Gas leaving a breaker's arc chute must be broken up before it reaches the vent, and must be kept off the live conductor that rises just behind the chute. With heights from the panel, seven steel plates end in front of this baffle between 27 and 49.5 mm; the conductor passes below it with its top at 7.5 mm, then rises 1.9 mm behind it to 24 mm, and the cover's ceiling is at 63 mm. The chute's side walls are 23 mm apart and 1 mm thick, with 1.6 x 16.1 mm notches centred at 36 mm; shoulders in the case back the baffle's edges against the gas, and the vent, 9.4 mm further on, has three upright slots 2.5 mm wide and 12 mm long, at the middle and 5.5 mm to each side. The yearly need is 300,000.

The baffle is open where the plates end and solid where the conductor rises. Two rows of four upright slots, each 2 x 10 mm, run from 27 to 50 mm, so gas from every gap between the plates finds a way out. Below 27 the sheet is closed and shields the conductor, whose top is at 24.

The slots are 5 apart, at 2.5 and 7.5 from the middle, and so lie almost wholly beside the vent's slots. The gas has to turn on its way and cools on more surface. Their area is 8 x 19.1 = 153 mm² against 86 in the vent, so the baffle isn't the narrowest point.

It is die cut from 1.5 mm vulcanised fibre, which insulates and stands a short arc. Webs of 3 mm between the slots keep the cut clean.

The sheet runs from 8 to 62.8 mm, just clear of conductor and ceiling, so little gas gets round it. A 16 mm tab on each side sits in the side walls' notches.

CAD program (OpenSCAD, mm):

```openscad
// Arc baffle.

$fn = 96;

PLAY = 0.2;
FLOOR = 4;
CEILING = 63;
LINE_T = 3.5;
PLATE_W = 23;
CHEEK_T = 1;
TAB_L = 8;
FIBRE_T = 1.5;
WALL_TAB_Z = 36;

// A fibre wall between the cheeks, with a tab in each.
module chute_wall(start, end, tab, tab_l) {
    translate([-PLATE_W / 2, start])
        offset(r = 0.5) offset(delta = -0.5)
            square([PLATE_W, end - start]);
    translate([0, tab])
        square([PLATE_W + 2 * CHEEK_T, tab_l], center = true);
}

// An upright slot, centred, with round ends.
module slot(length, width) {
    hull()
        for (y = [-1, 1])
            translate([0, y * (length - width) / 2])
                circle(d = width);
}

rotate([90, 0, 0])
    linear_extrude(height = FIBRE_T, center = true)
        difference() {
            chute_wall(FLOOR + LINE_T + 0.5, CEILING - PLAY, WALL_TAB_Z, 2 * TAB_L);
            translate([0, 38.5])
                for (x = [-1.5 : 1.5], y = [-0.5, 0.5])
                    translate([5 * x, 13 * y])
                        slot(10, 2);
        }
```
